- Two per machine join the carriage of a pipetting machine to its vertical rail, one high and one low; 600 a year.
- Datum: the middle of the rail slider's mounting face.
- Slider: 32 mm wide, with M3 threads 25 mm apart across and 20 mm up.
- Side plates: inner faces 109 mm apart, 5 mm thick, centred.
- Only on the lower one: a 6 mm locking pin hangs down, 23 mm left and 4 mm forward.
- Only on the upper one: a microswitch on the front, with two M2 screws 6.5 mm apart about 24 mm right, 8.1 mm down; and a cable clip on the rear, with an M3 screw 44.5 mm right, 5 mm up.
- Load: the slider pulls or pushes with 866 N, square to its face.
- Room forward: 11 mm, to a nut.
- The carriage must run parallel to the rail without adjustment.

One plate with every hole serves both places, so there is one program and one stock item.

It is a 109 x 38 mm bar of 6061, 10 mm thick, which leaves 2 mm to the nut. The 866 N bends it between the side plates: 433 N x 42 mm = 18,200 N mm at the slider's screws. With 9 mm of thickness and the screw holes counted as gone, 25 mm of height remain, and the stress is 54 MPa.

Alignment is milled in. The slider lies in a groove 1 mm deep and is pushed against its left wall; the groove is 0.5 mm wider than the slider. Each end has a 3 mm dowel between two M4 threads, so the dowel places the side plate and the screws only clamp.

The pin is pressed 11 mm deep into a reamed hole from below. Counterbores sink the slider's screws.

The model, in FreeCAD:

```python
"""Cross plate: x points right, y to the rear and z up; the datum, the middle of the slider's mounting face, lies at (0, 112, 0)."""

import math

import FreeCAD as App
import Part
from FreeCAD import Vector

X, Y, Z = Vector(1, 0, 0), Vector(0, 1, 0), Vector(0, 0, 1)
SIDES = (-1, 1)
GUIDE_GROOVE = 1  # depth of the grooves whose one wall lines up a rail or its sliders
PARK_X = -23
PARK_SEAT = 11
PLATE_X = (54.5, 59.5)
CROSS_Y, CROSS_H, SLIDER_Z = (103, 113), 38, (29, 86, 151)
SHELF_Z = (102, 118)
NUT_FLANGE = (62, 26, 12)
NUT_BOLT_L = 20
NUT_WASHER = (6.4, 12, 1.6)
NUT_FLOAT = round(NUT_BOLT_L - NUT_WASHER[2] - NUT_FLANGE[2], 1)
PIN_SEAT = 5.98
TRIP_SWITCH = (5.8, 6.5, 2.5, 3)
TRIP_X = 24
TRIP_PRESSED = 1.5
CLIP_SCREW = 7
CLIP_T = 2
CARRIAGE_CLIP = (51.5, SLIDER_Z[2] + 5)
PITCH = {2: 0.4, 3: 0.5, 4: 0.7, 5: 0.8, 6: 1}
CLEARANCE = {2: 2.4, 2.2: 2.5, 3: 3.4, 4: 4.5, 5: 5.5, 6: 6.6}
COUNTERBORE = {2.2: 5, 3: 6.5, 4: 8, 6: 11}
MGN15 = dict(block=(42, 32, 16), holes=(20, 25))


def facing(at, way):
    """A place whose z points along way."""
    return App.Placement(at, App.Rotation(Z, way))


def square(half_x, half_y, x=0, y=0):
    return [(x + s * half_x, y + t * half_y) for s in SIDES for t in SIDES]


def rearward(points, y):
    return [facing(Vector(x, y, z), -Y) for x, z in points]


def forward(points, y):
    return [facing(Vector(x, y, z), Y) for x, z in points]


def inward(points, x):
    return [facing(Vector(s * x, y, z), X * s) for s in SIDES for y, z in points]


SLIDER_Y = CROSS_Y[1] - GUIDE_GROOVE
NUT_Z = SHELF_Z[1] + NUT_FLOAT
NUT_TOP = NUT_Z + NUT_FLANGE[2]
TRIP_Z = NUT_TOP + TRIP_SWITCH[1] + TRIP_SWITCH[3] - TRIP_PRESSED
PLATE_T = PLATE_X[1] - PLATE_X[0]
MID_Y = sum(CROSS_Y) / 2

# Places of the screw heads and dowel ends, z pointing away from the shank
CROSS_ENDS = inward([(MID_Y, s * 11) for s in SIDES], PLATE_X[1])
CROSS_PINS = inward([(MID_Y, 0)], PLATE_X[1])
Z_SLIDER_SCREWS = rearward(square(MGN15["holes"][1] / 2, MGN15["holes"][0] / 2), SLIDER_Y - 4.5)
TRIP_SCREWS = rearward([(TRIP_X + s * 3.25, TRIP_Z - 1.5 - SLIDER_Z[2]) for s in SIDES], CROSS_Y[0] - TRIP_SWITCH[0])
CARRIAGE_CLIP_SCREWS = forward([(CARRIAGE_CLIP[0] - CLIP_SCREW, CARRIAGE_CLIP[1] - SLIDER_Z[2])], CROSS_Y[1] + CLIP_T)


def block(x0, x1, y0, y1, z0, z1):
    return Part.makeBox(x1 - x0, y1 - y0, z1 - z0, Vector(x0, y0, z0))


def spun(*profile):
    """The solid that (diameter, z) corners sweep about z."""
    points = [Vector(d / 2, 0, z) for d, z in profile]
    face = Part.Face(Part.makePolygon(points + points[:1]))
    return face.revolve(Vector(0, 0, 0), Z, 360)


def holes(places, *steps):
    """A stepped hole at each place: (diameter, z) corners from its mouth inward."""
    end = [(0, steps[-1][1])] if steps[-1][0] else []
    tool = spun((0, steps[0][1]), *steps, *end)
    return [tool.transformed(p.toMatrix()) for p in places]


def point(d, z):
    """The corners of a drill's point under full diameter d at z."""
    return (d, z), (0, z - d / 2 / math.tan(math.radians(70)))


def blind_thread(d, z0, z1):
    """A thread from z0 down to z1, with its core hole two pitches deeper."""
    return (d, z0), (d, z1), (d - PITCH[d], z1), *point(d - PITCH[d], z1 - 2 * PITCH[d])


def clear(places, d, grip, sink):
    """Clearance holes for these screws, with their counterbores."""
    return holes(places, (COUNTERBORE[d], sink), (COUNTERBORE[d], 0), (CLEARANCE[d], 0), (CLEARANCE[d], -grip))


def tap(places, d, length, grip, through=0):
    """Tapped holes for these screws: blind, or through that thickness."""
    steps = ((d, -grip), (d, -grip - through)) if through else blind_thread(d, -grip, -length - 2 * PITCH[d])
    return holes(places, *steps)


def dowel_seats(places, d, length, grip):
    """Reamed blind, a press fit."""
    end, d = -length - 1, d - 0.02
    return holes(places, (d + 0.6, -grip), (d, -grip - 0.3), (d, end), (d - 0.18, end), *point(d - 0.18, end - 0.5))


def pin_seats(places, z0, z1):
    """Reamed blind from z0 down to z1, a press fit for a pin of 6."""
    return holes(places, (PIN_SEAT + 0.8, z0), (PIN_SEAT, z0 - 0.4), (PIN_SEAT, z1), (5.8, z1), *point(5.8, z1 - 1))


def slider_groove(z0, z1):
    """The slider lies against its left wall."""
    half = MGN15["block"][1] / 2
    return block(-half, half + 0.5, SLIDER_Y, CROSS_Y[1], z0, z1)


plate = block(-PLATE_X[0], PLATE_X[0], *CROSS_Y, -CROSS_H / 2, CROSS_H / 2)
plate = plate.cut(slider_groove(-CROSS_H / 2, CROSS_H / 2))

tools = clear(Z_SLIDER_SCREWS, 3, 4.5, 4.5)
tools += tap(CROSS_ENDS, 4, 16, PLATE_T)
tools += tap(TRIP_SCREWS, 2, 10, TRIP_SWITCH[0])
tools += tap(CARRIAGE_CLIP_SCREWS, 3, 8, CLIP_T, through=CROSS_Y[1] - CROSS_Y[0])
tools += dowel_seats(CROSS_PINS, 3, 12, PLATE_T)
tools += pin_seats([facing(Vector(PARK_X, MID_Y, -CROSS_H / 2), -Z)], 0, -PARK_SEAT)  # the lower plate carries the park pin
for tool in tools:
    plate = plate.cut(tool)

result = plate
Part.show(result)
```
